Each lift motor of a survey drone stands above a 25 mm boom, on two clamps that grip it. From the motor's axis, the clamps' flat tops (34 mm wide, 10 along the boom) are centred 44 mm toward the wing and 23 mm the other way, each with one M3 thread in the middle; they lie 6.5 mm above the boom. The motor's base is 58 mm across, with four M3 threads on a 32 mm circle at 45° to the boom, and its turning bell is 64 mm across. Three motor leads, 2.6 mm thick and 4 mm apart, come up 22 mm to one side. Thrust is 53 N and peak torque 1.3 N m, outdoors, and 320 of these adapters are needed a year.

All the interfaces lie in two parallel planes, so a flat plate does the job: 3 mm 6061-T6, laser-cut and tumbled.

Thrust bends it between the clamps: 53 x 44 x 23 / 67 = 800 N mm. Across the motor's axis 30 mm of width remain beside the holes, so the stress is about 18 MPa, far below yield.

The outline is a 58 mm disc under the motor, with a 34 mm tongue to the clamp on the wing's side. That clamp's screw lies outside the bell and can be reached with the motor on. The other is under the motor, so its hole is countersunk. The motor's own screws come from below, where the gap over the boom leaves room for their heads and a ball-end key. A 14 x 5 mm slot passes the three leads and a second one mirrors it. The centre has an 18 mm hole.

The part in FreeCAD (millimetres):

```python
"""Motor plate. With the mount on its boom, a ball-end key reaches the motor's screws from either side."""

import math

import FreeCAD as App
import Part
from FreeCAD import Vector

M3_CLEAR = 3.4
CLAMP_W = 34
CLAMP_T = 10
CLAMP_YS = (44, -23)
PLATE_T, PLATE_D, PHASE_X, PHASE_PITCH = 3, 58, -22, 4
LIFT_BOLTS = 32
PLATE_SINK = 6.8
CORNER_R = 3


def motor_plate_outline():
    r = PLATE_D / 2
    w = CLAMP_W / 2
    top = CLAMP_YS[0] + CLAMP_T / 2

    # centre of the fillet between the disc and the side of the tab
    fx = w + CORNER_R
    fy = math.sqrt((r + CORNER_R) ** 2 - fx**2)
    # where that fillet meets the disc, and its middle
    tx = fx * r / (r + CORNER_R)
    ty = fy * r / (r + CORNER_R)
    mid = math.pi + math.atan2(fy, fx) / 2
    mx = fx + CORNER_R * math.cos(mid)
    my = fy + CORNER_R * math.sin(mid)

    # start and middle of the rounded top corners
    cx = w - CORNER_R
    cy = top - CORNER_R
    c45 = CORNER_R * math.sqrt(0.5)

    edges = [
        Part.Arc(Vector(-tx, ty, 0), Vector(0, -r, 0), Vector(tx, ty, 0)).toShape(),
        Part.Arc(Vector(tx, ty, 0), Vector(mx, my, 0), Vector(w, fy, 0)).toShape(),
        Part.LineSegment(Vector(w, fy, 0), Vector(w, cy, 0)).toShape(),
        Part.Arc(Vector(w, cy, 0), Vector(cx + c45, cy + c45, 0), Vector(cx, top, 0)).toShape(),
        Part.LineSegment(Vector(cx, top, 0), Vector(-cx, top, 0)).toShape(),
        Part.Arc(Vector(-cx, top, 0), Vector(-cx - c45, cy + c45, 0), Vector(-w, cy, 0)).toShape(),
        Part.LineSegment(Vector(-w, cy, 0), Vector(-w, fy, 0)).toShape(),
        Part.Arc(Vector(-w, fy, 0), Vector(-mx, my, 0), Vector(-tx, ty, 0)).toShape(),
    ]
    return Part.Face(Part.Wire(edges))


def hole(x, y, radius):
    return Part.makeCylinder(radius, PLATE_T + 2, Vector(x, y, -1))


def slot(x, length, width):
    """Upright slot centred on (x, 0), length over all."""
    r = width / 2
    h = length / 2 - r
    edges = [
        Part.LineSegment(Vector(x + r, -h, -1), Vector(x + r, h, -1)).toShape(),
        Part.Arc(Vector(x + r, h, -1), Vector(x, h + r, -1), Vector(x - r, h, -1)).toShape(),
        Part.LineSegment(Vector(x - r, h, -1), Vector(x - r, -h, -1)).toShape(),
        Part.Arc(Vector(x - r, -h, -1), Vector(x, -h - r, -1), Vector(x + r, -h, -1)).toShape(),
    ]
    return Part.Face(Part.Wire(edges)).extrude(Vector(0, 0, PLATE_T + 2))


plate = motor_plate_outline().extrude(Vector(0, 0, PLATE_T))

cuts = [hole(0, 0, 9)]
for i in range(4):
    a = math.radians(45 + 90 * i)
    cuts.append(hole(LIFT_BOLTS / 2 * math.cos(a), LIFT_BOLTS / 2 * math.sin(a), M3_CLEAR / 2))
for y in CLAMP_YS:
    cuts.append(hole(0, y, M3_CLEAR / 2))
for x in (PHASE_X, -PHASE_X):
    cuts.append(slot(x, 2 * PHASE_PITCH + 6, 5))
for c in cuts:
    plate = plate.cut(c)

# 90 degree countersink
sink = (PLATE_SINK - M3_CLEAR) / 2
plate = plate.cut(
    Part.makeCone(M3_CLEAR / 2, PLATE_SINK / 2, sink, Vector(0, CLAMP_YS[1], PLATE_T - sink))
)

result = plate
Part.show(result)
```
